The throttle valve of an ionizer bar needs a stronger thread than the manifold behind it can give, which is ABS. Design that threaded port. Measure inward from the bar's outer end face, where the valve seats.

The valve has a G1/8 thread, 6 mm long, and expects a 15 mm flat face to ISO 1179-1. The manifold's round seat is 12.45 mm across; it starts 1.7 mm in and is 6.3 mm deep, with the air passage beyond. The end cap round the port has a 15.8 mm hole and must carry no load.

The valve is tightened with 3 N m. In use the port holds 0.5 MPa of clean, dry air, and the valve may be knocked with 100 N, 17.5 mm outside the face. The port must neither turn nor leak, and is never removed. We build 3,000 bars a year.

Torque and leakage decide the shape. I turn the port from C360 brass, which cuts a clean thread, and press it into the manifold wet with epoxy.

A 15 mm flange, 1.7 mm thick, gives the valve its face, stops the port at depth and clears the cap by 0.4 mm all round. The G1/8 thread runs right through the 8 mm length, so air passes straight on.

Behind the flange are three zones. A 12.3 mm pilot, 2.3 mm long, enters first and keeps the port straight. A knurled band, 12.75 mm over its crests and 2.9 mm long, then bites into the plastic: 3 N m at 6.375 mm radius is 471 N over 116 mm², or 4.1 MPa. Last comes an 11.9 mm groove, 1.1 mm wide. Epoxy collects in the groove and round the pilot and forms two sealing beads.

A 12.5 mm band would be too small for its torque: it is only 0.05 mm wider than the seat, so the knurl would bite 0.025 mm a side, and the moulding's tolerance can take even that away. I therefore give the band a straight knurl of 0.8 mm pitch, which at 12.75 mm bites 0.15 mm a side. Its 50 teeth bear on 50 x 0.15 x 2.9 = 22 mm² of plastic, at 22 MPa; ABS yields at about 40 MPa.

Air pushes outward with 0.5 x 123 = 61 N. Over roughly 245 mm² of bonded side, that is only 0.25 MPa.

The part in build123d (millimetres):

```python
"""Air port. Pressed into the manifold wet with epoxy: the knurl takes the valve's torque, and the beads at pilot and groove seal."""

from build123d import *

LENGTH = 300
HOUSING_LENGTH = 284
PLAY = 0.2
TONGUE_PLAY = 0.1
PORT_D, PORT_FACE_D = 12.5, 15  # ISO 1179-1 G1/8 port
PORT_PILOT = 2.3
PORT_GROOVE = 1.1
PORT_GROOVE_D = 11.9
KNURL_D, KNURL_TEETH, KNURL_CUT = 12.75, 50, 0.5  # straight, 0.8 mm pitch, bites 0.15 mm a side
CAP_END = 1.5
VALVE_THREAD = 9.73
CAP_HEAD = (LENGTH - HOUSING_LENGTH) / 2
HEAD_LENGTH = CAP_HEAD - CAP_END - PLAY
ON_BASE = (Align.CENTER, Align.CENTER, Align.MIN)

with BuildPart() as port:
    with Locations((0, 0, -CAP_HEAD)):
        Cylinder(PORT_D / 2 - TONGUE_PLAY, PORT_PILOT, align=ON_BASE)
        Cylinder(PORT_GROOVE_D / 2, CAP_HEAD, align=ON_BASE)
    with BuildSketch(Plane.XY.offset(PORT_PILOT - CAP_HEAD)):  # knurled band
        Circle(KNURL_D / 2)
        with PolarLocations(KNURL_D / 2, KNURL_TEETH):
            Rectangle(KNURL_CUT, KNURL_CUT, rotation=45, mode=Mode.SUBTRACT)
    extrude(amount=HEAD_LENGTH - PORT_PILOT - PORT_GROOVE)
    with BuildSketch():
        Circle(PORT_FACE_D / 2)
    extrude(amount=HEAD_LENGTH - CAP_HEAD)
    Hole(VALVE_THREAD / 2)

result = port.part
```
